Five bare copper bars, 12 x 10 mm, lie in an insulating support and must be clamped there from the front. Millimetres; y from the middle bar, z from the wall.

- Phase bars at y 60, 0 and -60, front faces z 66; N and PE at y ±111, front faces z 46.
- The support's own faces end 0.4 behind the copper.
- N and PE lack a wall on their inner edges, at y ±105. The support is open there from y ±92.5, down to z 36. Hold those edges too.
- Tapping screws, 4.2 mm with 8 mm heads, enter the support at y ±30, ±76 and ±123.
- A hand's 150 N on an open switch, 217 in front of the bars, levers the bar at y 60 outward: 150 x 217 / 120 = 270 N.
- Switches stand 9.3 from the centreline, and overhang from z 94.5.
- 690 V; 6,000 a year.

One cap spans all five bars, so six screws clamp the whole set. It touches live copper and is moulded in PA6-GF30 V0, 18 mm wide to stay clear of the switch beside it.

The pull on the bar at y 60 sets the section. Between screws at y 30 and 76 it gives 270 x 30 x 16 / 46 = 2,800 N mm. A flat strip 3 mm thick would see 2,800 / 27 = 104 MPa, too near the strength of this plastic. The cap is therefore a channel 12 mm high, with a 3 mm floor and 2.5 mm walls, and sees about 18 MPa. It is open to the front, so the screw heads sit down on the floor. A cross rib stands over each edge of the phase bars, where they push.

At each end the cap steps down 20 mm to reach N and PE. A heel beside the step goes down to z 37 and closes the open inner edge of the bar with 0.2 mm of play.

CAD program (FreeCAD, mm):

```python
"""Support cap. Clamps the five bars in a support. Y = 0 at the middle bar, Z = 0 at the wall"""

import math

import FreeCAD as App
import Part
from FreeCAD import Vector

DRAFT = 0.5
HEIGHT = 440
BAR_W = 12
BAR_T = 10
BAR_PITCH = 60
PHASE_FACE, OUTER_FACE, OUTER_BAR_Y = 66, 46, 111
PHASE_Y = (BAR_PITCH, 0, -BAR_PITCH)
BAR_EDGE_R, BAR_PLAY = 0.5, 0.2
SUPPORT_W = 18
SUPPORT_HALF = 130
SUPPORT_STEP = 92.5
SUPPORT_R = 2
SUPPORT_WALL = 2.5
CELL_R = 1.5
CELL_FLOOR_R = 0.8
SCREW_HOLE = 4.5
CAP_H = 12
CAP_FLOOR = 3
CAP_RIB_T = 1.6
CAP_HOLES = [(s * y, face) for y, face in ((30, PHASE_FACE), (76, PHASE_FACE), (123, OUTER_FACE)) for s in (-1, 1)]


def rect(x0, x1, y0, y1, z, r=0):
    if not r:
        return Part.makePolygon([Vector(x0, y0, z), Vector(x1, y0, z), Vector(x1, y1, z), Vector(x0, y1, z), Vector(x0, y0, z)])
    corners = [(x1 - r, y1 - r, 0), (x0 + r, y1 - r, 90), (x0 + r, y0 + r, 180), (x1 - r, y0 + r, 270)]
    arcs = [Part.makeCircle(r, Vector(x, y, z), Vector(0, 0, 1), a, a + 90) for x, y, a in corners]
    edges = []
    for arc, following in zip(arcs, arcs[1:] + arcs[:1]):
        edges += [arc, Part.makeLine(arc.Vertexes[-1].Point, following.Vertexes[0].Point)]
    return Part.Wire(edges)


def pad(x0, x1, y0, y1, start, end, corner=0, r=0):
    """Makes a rectangular block between two heights. It narrows toward the end by its draft, and r rounds the end's edges."""
    d = abs(end - start) * math.tan(math.radians(DRAFT))
    wide = rect(x0, x1, y0, y1, start, corner)
    narrow = rect(x0 + d, x1 - d, y0 + d, y1 - d, end, corner - d if corner else 0)
    solid = Part.makeLoft([wide, narrow], True, True)
    if r:
        solid = solid.makeFillet(r, [e for e in solid.Edges if abs(e.CenterOfMass.z - end) < 1e-4])
    return solid


def both_ways(solid):
    return [solid, solid.rotated(Vector(0, 0, 0), Vector(0, 0, 1), 180)]


inner, riser = SUPPORT_W / 2 - SUPPORT_WALL, OUTER_BAR_Y - BAR_W / 2 - BAR_PLAY
heel, top = OUTER_FACE - BAR_T + 1, PHASE_FACE + CAP_H
bar_edges = sorted(y + s * BAR_W / 2 for y in PHASE_Y for s in (-1, 1))
cells = zip([-SUPPORT_STEP] + [y + CAP_RIB_T / 2 for y in bar_edges], [y - CAP_RIB_T / 2 for y in bar_edges] + [SUPPORT_STEP])

cap = pad(-SUPPORT_W / 2, SUPPORT_W / 2, -SUPPORT_HALF, SUPPORT_HALF, top, heel, SUPPORT_R)
pockets = [pad(-SUPPORT_W, SUPPORT_W, -SUPPORT_STEP - 0.6, SUPPORT_STEP + 0.6, heel, PHASE_FACE, r=BAR_EDGE_R)]
pockets += both_ways(pad(-SUPPORT_W, SUPPORT_W, riser, HEIGHT / 2, heel, OUTER_FACE, r=BAR_EDGE_R))
pockets += both_ways(pad(-SUPPORT_W, SUPPORT_W, riser, HEIGHT / 2, top, OUTER_FACE + CAP_H))
# Cored from the front, with a rib over each edge of a phase bar
pockets += [pad(-inner, inner, y0, y1, top, PHASE_FACE + CAP_FLOOR, CELL_R, CELL_FLOOR_R) for y0, y1 in cells]
pockets += both_ways(pad(-inner, inner, SUPPORT_STEP + SUPPORT_WALL, riser - SUPPORT_WALL, top, heel + CAP_FLOOR, CELL_R, CELL_FLOOR_R))
pockets += both_ways(pad(-inner, inner, riser + 0.5, SUPPORT_HALF - 2, OUTER_FACE + CAP_H, OUTER_FACE + CAP_FLOOR, CELL_R, CELL_FLOOR_R))
hole_r = (SCREW_HOLE + 0.2) / 2
for y, face in CAP_HOLES:
    pockets.append(Part.makeCone(hole_r, hole_r - CAP_FLOOR * math.tan(math.radians(DRAFT)), CAP_FLOOR, Vector(0, y, face)))
for pocket in pockets:
    cap = cap.cut(pocket)

result = cap.removeSplitter()
Part.show(result)
```
